Each pack of a polishing consumable needs a label that carries its type, lot and date, 20,000 a year. It goes on the outside of a clear plastic lid, on the front half of a flat field. Measured from the field's front left corner, the free room is 119 mm wide and 58 mm deep; behind it the lid must stay clear, so that the contents can be inspected. The field's edges roll off into the walls, and a label that ran over them would lift. Gloved hands handle and wipe the pack at room temperature, and the label bears no load.

A flat printed piece with no load can be white card stock with adhesive on its back, cut on a steel-rule die. At 20,000 a year the die is cheap, and it cuts any outline in one stroke.

The label is 92 by 54 mm. In the 58 mm of depth that leaves 4 mm to share between the rolled edge and the clear half, and in the width it leaves 27 mm, so a label stuck on by hand needs care from front to back but not sideways. The stock is 0.15 mm thick, which lies flat and adds little to the pack's height. The corners have a 1.5 mm radius, because a sharp corner is the first place to catch a glove or a wipe and peel.

The part in build123d (millimetres):

```python
"""Label. The origin is the centre of its adhesive face, not the field's front left corner; the print faces up (+Z)."""

from build123d import *

LABEL_W, LABEL_H, LABEL_T, LABEL_R = 92, 54, 0.15, 1.5

with BuildPart() as label:
    with BuildSketch():
        RectangleRounded(LABEL_W, LABEL_H, LABEL_R)
    extrude(amount=LABEL_T)

result = label.part
```
